Angle sensing on two slow axes needs a holder for a small magnet at the end of a steel pin. Take the pin's end face as zero, outward positive.

The pin is 15 mm across, with two flats 11.9 mm apart at this end, and has a 9 mm bore, open here. The magnet is a disc, 6 mm across and 2.5 mm thick, magnetised across its diameter. A sensor chip faces it on the axis, with its surface at 5.25 mm, and wants a gap of 1.25 mm.

Steel close to the magnet would draw off its field, so keep it clear of the pin. The magnet must run centred and may not turn in the pin. There is no load worth naming: the axes swing by 50° at up to 130°/s, in dry air.

We use 6,000 a year, two in each machine.

The chip's place and its gap put the magnet's outer face at 5.25 - 1.25 = 4 mm. The holder has to be non-magnetic, round and concentric, which makes it a small turned part in aluminium.

A spigot 8.96 mm across and 6 mm long enters the pin's 9 mm bore. The 0.04 mm left over centres it and gives adhesive a film to fill, which also keeps it from turning. A 0.4 mm chamfer leads it in.

The head is 12 mm across and 4 mm high, and its shoulder stops on the pin's end, so the gap needs no setting. A pocket of 6.1 mm, 2.5 mm deep, takes the magnet flush and glued. That leaves 1.5 mm of aluminium between the magnet and the plane of the steel, and behind it only the aluminium spigot in the bore.

The model, in FreeCAD:

```python
"""Magnet cup."""

import FreeCAD as App
import Part
from FreeCAD import Vector

PIN_BORE = 9
MAGNET_D, MAGNET_H = 6, 2.5  # magnetised across its diameter, for an MT6701
CUP_D, CUP_H, CUP_SPIGOT = 12, 4, 6  # an aluminium cup holds the magnet clear of the steel pin

CUP = [(PIN_BORE / 2 - 0.4, -CUP_SPIGOT), (PIN_BORE / 2 - 0.02, 0.4 - CUP_SPIGOT), (PIN_BORE / 2 - 0.02, 0), (CUP_D / 2, 0), (CUP_D / 2, CUP_H)]
CUP_BORE = MAGNET_D + 0.1

corners = [(0, -CUP_SPIGOT), *CUP, (0, CUP_H), (0, -CUP_SPIGOT)]
profile = Part.Face(Part.makePolygon([Vector(r, 0, z) for r, z in corners]))
cup = profile.revolve(Vector(0, 0, 0), Vector(0, 0, 1), 360)
cup = cup.cut(Part.makeCylinder(CUP_BORE / 2, MAGNET_H, Vector(0, 0, CUP_H - MAGNET_H)))

result = cup
Part.show(result)
```
